Background: in a robot's forearm, a short shaft carries a separate small pinion that drives the wrist's bend. It is turned by a coupling behind it and overhangs its front bearing.

Requirements, measured forward from the rear bearing's rear face:
- Ball bearings 10 × 22 × 6 mm at 0 to 6 and at 21 to 27; inner rings 13.8 mm across at the face.
- Coupling with a 10 mm clamping bore, 8 mm deep, from −10 to −2.
- Pinion: 27 teeth, module 0.5, 7 mm bore, from 45.5 to 53.5, with a keyway for a 2 × 2 × 6 mm key. Its wall is too thin for a press fit.
- Peak torque 2.92 N m, reversing, with the motor at its current limit and no losses taken off; 460 N sideways at 49.5.
- Indoor use, greased.
- Yearly need: 20.

With a separate pinion the shaft has no teeth, so it is plain turning from 42CrMo4 bar with one keyseat milled in.

The pinion hangs 22.5 mm ahead of the front bearing's edge. I keep the full 10 mm diameter all the way to the pinion's back face: at the bearing's edge 460 N × 22.5 mm = 10.4 N m gives 105 MPa. Only then does it step down, and the step also stops the pinion at 45.5.

The pinion's seat is 6.94 mm in a 7 mm bore. The 0.06 mm gap is for retaining compound, because a press fit would strain the thin gear. The key backs the bond up. If it had to carry everything, 2.92 N m at 3.5 mm is 834 N, about 220 MPa on its flank in the pinion.

Between the bearings a 12.5 mm collar gives both inner rings a shoulder. The tail runs back to −10 and fills the coupling's hub. Overall length is 63.5 mm.

The model, in build123d:

```python
"""Bend shaft. z runs forward from the wrist's centre; the rear bearing's rear face lies at z = -152."""

from collections import namedtuple
from build123d import *

Bearing = namedtuple("Bearing", "bore outside width")
Key = namedtuple("Key", "width length seat top")  # seat and keyway are measured from the axis
Coupling = namedtuple("Coupling", "d length hub screw screw_at")  # each hub's length, and the size and seat of its clamp screw
EDGE = 0.4
BOND = 0.06
WRIST_KEY = Key(2, 6, 2.3, 4.5)
B6900 = Bearing(10, 22, 6)
NOSE_WEB = (-152, -122)
ROLL_BOSS_TOP = -107.5
ROD_SEAT_D = 7
ROD_COUPLING = Coupling(20, 24, 8, 3, (7.2, 3))
ROD_GAP = ROD_COUPLING.length - 2 * ROD_COUPLING.hub  # rod and pinion shaft each fill a hub, and leave this room to the jaws and their insert
BEND_GEAR_Z = -106
WRIST_GEAR_W = 7


def outline(points, plane=Plane.XY):
    with BuildSketch(plane) as sketch:
        with BuildLine():
            Polyline(*points, close=True)
        make_face()
    return sketch.sketch


def turned(start, outside, inside=(), edge=EDGE):
    """Half section of a turned piece along z. outside, inside: (diameter, where it ends), step by step from start. Outer corners are chamfered."""
    def stairs(steps):
        return [(d / 2, z) for (d, end), begin in zip(steps, [start, *(s[1] for s in steps)]) for z in (begin, end)]

    corners = stairs(outside) + stairs(inside or [(0, outside[-1][1])])[::-1]
    points = []
    for before, here, after in zip(corners[-1:] + corners, corners, corners[1:] + corners[:1]):
        a, b = Vector(before) - Vector(here), Vector(after) - Vector(here)
        cut = min(edge, 0.4 * a.length, 0.4 * b.length)
        outer = a.cross(b).Z < 0 and here[0] > 0 and cut >= 0.15
        points += [tuple(Vector(here) + v.normalized() * cut)[:2] for v in (a, b)] if outer else [here]
    return outline(points, Plane.XZ)


def keyseat_plan(key, z):
    with BuildSketch(Plane.YZ.offset(key.seat)) as seat:
        with Locations((0, z)):
            SlotOverall(key.length, key.width, rotation=90)
    return seat.sketch


def keyseat(key, z):
    extrude(keyseat_plan(key, z), key.width, mode=Mode.SUBTRACT)


ROD_COUPLING_Z = NOSE_WEB[0] - 2 - ROD_COUPLING.length / 2
WRIST_SHAFT_END = ROD_COUPLING_Z + ROD_GAP / 2
BEND_KEY_Z = BEND_GEAR_Z + WRIST_GEAR_W / 2
PINION_BEARING_Z = [z - 3 - B6900.width for z in (ROLL_BOSS_TOP, NOSE_WEB[1], NOSE_WEB[1])]  # where the front bearing starts, on each of the wrist's three pinion shafts; this is the second


def wrist_shaft(k, steps):
    revolve(turned(WRIST_SHAFT_END, [(B6900.bore, NOSE_WEB[0] + B6900.width), (12.5, PINION_BEARING_Z[k]), *steps], edge=0.3), Axis.Z)


with BuildPart() as part:
    wrist_shaft(1, [(B6900.bore, BEND_GEAR_Z - 0.5), (ROD_SEAT_D - BOND, BEND_GEAR_Z + WRIST_GEAR_W + 0.5)])
    keyseat(WRIST_KEY, BEND_KEY_Z)

result = part.part
```
